- Carries an upright 6 mm shaft with a belt pulley below and a mitre gear above, and joins a crawler's cross beam to a gear housing.
- Datum: the beam's top face, on the shaft's axis.
- Beam: 6 mm thick, with a 20 mm bore and four M3 threads on a 28 mm square.
- Gear housing: a 24 mm bore from below; its underside stands 14 mm above the datum.
- The shaft runs in two 696 bearings (6 x 15 x 5 mm), and is 8 mm thick below them.
- Loads: about 150 N of belt pull, 20 mm below the datum, and up to 125 N from the gear, 31 mm above it.
- The pulley's hub starts 6.5 mm below the datum.
- Wet outside, greased inside.
- 20 a year.

Both loads hang outside the bearings, so the bearings should stand far apart. The lower one goes down into the beam, from 4 mm below the datum to 1 mm above it. The upper one ends at 18 mm, which puts their middles 17 mm apart.

One straight bore takes both, with a 1 mm lip at the bottom. It is 15.03 mm wide, so the rings are bonded in and needn't be pressed 24 mm deep. Bore and upper spigot are turned in one chucking from 6061, which keeps shaft and gear housing in line.

A pilot, 5 mm long, centres the piece in the beam. A 32 mm body rises to 14 mm and seats the housing, whose bore takes a 6 mm spigot. The flange is 3 mm thick and milled to 35 mm square, so its corners take the four screws clear of the body.

The part in CadQuery (millimetres):

```python
"""Carrier. Holds the two bearings of the upright shaft."""

import cadquery as cq

B696 = (6, 15, 5, 8.9)
CROSS_TOP = 86
LOBE_R, LOBE_Z, CARRIER_FLANGE, CARRIER_PITCH, CARRIER_SPIGOT, CARRIER_PILOT = 16, (100, 126), 35, 28, (24, 6), (20, 5)
CLEAR = {2.5: 2.9, 3: 3.4, 4: 4.5, 5: 5.5, 6: 6.6}
LEAD_IN = 0.4
BOND = 0.03

top = LOBE_Z[0] + CARRIER_SPIGOT[1] - CROSS_TOP

flange = (
    cq.Workplane("XY")
    .box(CARRIER_FLANGE, CARRIER_FLANGE, 3, centered=(True, True, False))
    .edges("|Z")
    .fillet(3)
    .faces(">Z")
    .workplane()
    .rarray(CARRIER_PITCH, CARRIER_PITCH, 2, 2)
    .hole(CLEAR[3])
)
lobe = cq.Workplane("XY").circle(LOBE_R).extrude(LOBE_Z[0] - CROSS_TOP)
spigot = cq.Workplane("XY").circle(CARRIER_SPIGOT[0] / 2 - 0.02).extrude(top)
pilot = cq.Workplane("XY").circle(CARRIER_PILOT[0] / 2 - 0.02).extrude(-CARRIER_PILOT[1])

carrier = flange.union(lobe).union(spigot).union(pilot)

# A seat with its lead-in.
carrier = (
    carrier.cut(
        cq.Workplane("XY", origin=(0, 0, top))
        .circle((B696[1] + BOND) / 2)
        .extrude(-(top + CARRIER_PILOT[1] - 1))
    )
    .cut(
        cq.Workplane("XY", origin=(0, 0, top))
        .circle(12 / 2)
        .extrude(-(top + CARRIER_PILOT[1]))
    )
    .faces(">Z")
    .edges(cq.selectors.RadiusNthSelector(0))
    .chamfer(LEAD_IN)
)

result = carrier
```
